- Bolts to a drone's motor clamp. On the rear arms it is also the pivot for a hanging spray stalk, which swings up 110° for folding.
- Datum: the swivel axis is y, outward from the arm's side; x runs along the arm, z up.
- Clamp: its ear's face is at y = 6, with two M4 bolts coming through at x = ±9, z = -27. They need a thread to close the clamp, on every arm.
- The clamp's round body reaches y = 23; a box overhangs above z = 21.
- Stalk holder: turns on a 10 mm bush under an M6 screw. Two 5 mm stop pins at 11 mm radius, 55° off the vertical, stand out 3.5 mm, and so does a 5 mm spring pin, 26 mm below the axis when the stalk is plumb.
- It swings opposite ways on left and right arms.
- Load: 0.8 N m of weight. Grit and chemicals; 2,000 a year.

The clamp bolts need a thread on every arm, so the bracket's foot serves as their nut, and one part suits all four. It is milled from 6061-T6 and anodised, since the holder rubs on its face in grit.

A 7 mm cheek stands from y = 24.5 to 31.5, 1.5 mm clear of the clamp's body. Its round top, 16 mm in radius, stays 5 mm under the box.

Two arc slots, 4 mm deep, guide the stop pins and end the swing at 0 and 110°. The weight doesn't rest on these stops: at plumb it has no lever, and at 110° it pulls the stalk back down. What they take is the blow of a falling stalk, and two pins share it. Let go at 110°, the stalk lands with up to 0.8 N m x (1 - cos 110°) = 1.07 J. Stopped within 1°, that is 61 N m on average, or 2.8 kN on each pin at 11 mm, with a higher peak. Pins, slots and the two M4 bolts aren't sized for that, so the stalk must be lowered by hand, not dropped. Slots and outline are symmetrical, so the stalk can swing either way.

A 5.2 mm hole below the axis catches the spring pin and holds the stalk plumb. The pin leaves the cheek's edge as the stalk rises. Ramps of 30°, cut about 4 mm deep at both edges, start below the pin's tip and lift it as the stalk comes home.

The model, in OpenSCAD:

```openscad
// Swivel bracket. Bolted to the clamp's ears; origin on the swivel's axis, y outward. A second slot halves the load on the stop pins

$fn = 96;
eps = 0.01;

CLAMP_EAR = 6;
CLAMP_BOTTOM = -37;
CLAMP_Z = -31;
// the stalk swings outward for folding
SWIVEL_Z = -4;
SWIVEL_R = 16;
SWIVEL_RANGE = 110;
SLOT_R = 11;
BRACKET_Y = [24.5, 31.5];
CATCH_Z = -26;
CATCH_D = 5;
CATCH_REACH = 3.5;
// the bracket's edges lift the pin as the stalk comes home: x, depth and upper end of their V
RAMP_ANGLE = 30;
RAMP_TIP = [16.5, 4.3, -17];
PITCH = 0.7;  // M4

BRACKET_BOLTS = [-9, 9];
BRACKET_BOTTOM = CLAMP_BOTTOM - SWIVEL_Z;
BRACKET_THICKNESS = BRACKET_Y[1] - BRACKET_Y[0];
STOP_PIN_D = 5;
SLOT_DEPTH = 4;


// Extrudes an (x, z) sketch from y towards the clamp.
module front(y, depth) {
    translate([0, y, 0]) rotate([90, 0, 0]) linear_extrude(depth) children();
}

// Points a tool's z axis along +y (1) or -y (-1).
module bore(at, along) {
    translate(at) rotate([-90 * along, 0, 0]) children();
}

// A hole with its drill's point.
module drill(d, depth) {
    r = d / 2;
    rotate_extrude() polygon([[0, -1], [r, -1], [r, depth], [0, depth + 0.6 * r]]);
}

// A blind thread has three more pitches of core hole.
module blind_thread(d, depth, pitch) {
    translate([0, 0, -1]) cylinder(d = d, h = depth + 1);
    drill(d - pitch, depth + 3 * pitch);
}

module round_top(bottom) {
    circle(SWIVEL_R);
    translate([-SWIVEL_R, bottom]) square([2 * SWIVEL_R, -bottom]);
}

module arc_slot(r, middle, range, width) {
    steps = 64;
    start = middle - range / 2;
    function arc(radius, i) = let (a = start + range * i / steps) radius * [cos(a), sin(a)];

    polygon(concat(
        [for (i = [0:steps]) arc(r + width / 2, i)],
        [for (i = [steps:-1:0]) arc(r - width / 2, i)]
    ));
    for (a = [start, start + range])
        rotate(a) translate([r, 0]) circle(d = width);
}

// A V along one edge of the bracket, with a round end.
module catch_ramp(side) {
    depth = RAMP_TIP[1] + 1;
    hull()
        for (z = [RAMP_TIP[2], BRACKET_BOTTOM - 1])
            translate([side * RAMP_TIP[0], BRACKET_Y[1] - RAMP_TIP[1], z])
                rotate([-90, 0, 0])
                    cylinder(r1 = 0, r2 = depth / tan(RAMP_ANGLE), h = depth);
}


difference() {
    union() {
        front(BRACKET_Y[1], BRACKET_THICKNESS) round_top(BRACKET_BOTTOM);
        translate([-SWIVEL_R, CLAMP_EAR, BRACKET_BOTTOM])
            cube([2 * SWIVEL_R, BRACKET_Y[0] - CLAMP_EAR + eps, 12]);
    }

    front(BRACKET_Y[1] + eps, SLOT_DEPTH + eps)
        for (middle = [90, 270])
            arc_slot(SLOT_R, middle, SWIVEL_RANGE, STOP_PIN_D + 0.2);

    for (side = [-1, 1]) catch_ramp(side);

    bore([0, BRACKET_Y[1], 0], -1) drill(6, BRACKET_THICKNESS);
    bore([0, BRACKET_Y[1], CATCH_Z], -1) drill(CATCH_D + 0.2, CATCH_REACH + 1);
    for (x = BRACKET_BOLTS)
        bore([x, CLAMP_EAR, CLAMP_Z - SWIVEL_Z], 1) blind_thread(4, 10, PITCH);
}
```
